Here is a small piece with three jobs: it fixes the front end of a mower's side rail to the side wall, it shares a bolt with the front guard, and it keeps an axle in place. Both sides use it, 600 a year.

Datum is the centre of the rail's end, a 22 mm tube that meets your piece square. The wall behind is 5 mm plate, with two M10 bolts, 37 mm above and 37 mm below the datum. The guard's upper M8 bolt is 53 mm forward and 26 mm down. Its lower one, 25 mm further down, has its head straight on the wall and must stay free. A 20 mm axle ends flush with the wall, 1 mm behind and 2 mm above the datum, and would slide out if nothing covered it. Above, leave free a 20 mm washer centred 82 mm up.

Someone leaning on the rail puts 800 N on it, 91 mm out from your piece.

Leaning on the rail tips the plate with 800 N × 0.091 m = 73 N m. The two M10 bolts, 74 mm apart, hold that with about 980 N each. Between a bolt and the tube's edge the plate bends with 980 × 26 mm. At 55 mm wide and 6 mm thick it sees 78 N/mm², so plain S235 will do.

The axle lies right behind the rail's end. I leave the plate solid there, and it closes the axle's hole without a washer or screw of its own.

A tongue reaches forward to the guard's upper bolt. Its lower edge is 13 mm below that bolt, which leaves about 4 mm to the head of the lower one. The top ends 56 mm above the datum, clear of the washer.

It is a flat laser-cut blank with three holes. Being flat and plain, it can be turned over, so one part serves both sides.

The part in FreeCAD (millimetres):

```python
"""Rail plate. x runs forward and y up, from the mower's origin; the brief's datum, the centre of the rail's end, lies at RAIL_END."""

import math

import FreeCAD as App
import Part
from FreeCAD import Vector

CLEAR = {3: 3.2, 4: 4.5, 6: 6.6, 8: 9, 10: 11, 12: 13, 16: 17}
RAIL_END = (331, 358)
RAIL_PLATE_T = 6
RAIL_BOLTS = [(RAIL_END[0], 395), (RAIL_END[0], 321)]
GUARD_X = 384
GUARD_BOLTS = [(GUARD_X, 332), (GUARD_X, 307)]


def rounded(corners):
    """A face through corners (x, y, radius)."""
    points = [Vector(x, y, 0) for x, y, radius in corners]
    arcs = []
    for i, (x, y, radius) in enumerate(corners):
        p = points[i]
        back = (points[i - 1] - p).normalize()
        ahead = (points[(i + 1) % len(points)] - p).normalize()
        half = back.getAngle(ahead) / 2
        setback = radius / math.tan(half)
        middle = p + (back + ahead).normalize() * (radius / math.sin(half) - radius)
        arcs.append((p + back * setback, middle, p + ahead * setback))

    edges = []
    for i, (start, middle, end) in enumerate(arcs):
        edges.append(Part.LineSegment(arcs[i - 1][2], start).toShape())
        edges.append(Part.Arc(start, middle, end).toShape())
    return Part.Face(Part.Wire(edges))


def holes(places, d):
    """Round holes through the plate."""
    return [Part.makeCylinder(d / 2, RAIL_PLATE_T + 2, Vector(x, y, -1)) for x, y in places]


plate = rounded([(305, 305, 8), (360, 305, 4), (372, 319, 4), (398, 319, 6), (398, 345, 6), (360, 345, 5), (360, 414, 8), (305, 414, 8)])
part = plate.extrude(Vector(0, 0, RAIL_PLATE_T))
part = part.cut(holes(RAIL_BOLTS, CLEAR[10]) + holes(GUARD_BOLTS[:1], CLEAR[8]))

result = part
Part.show(result)
```
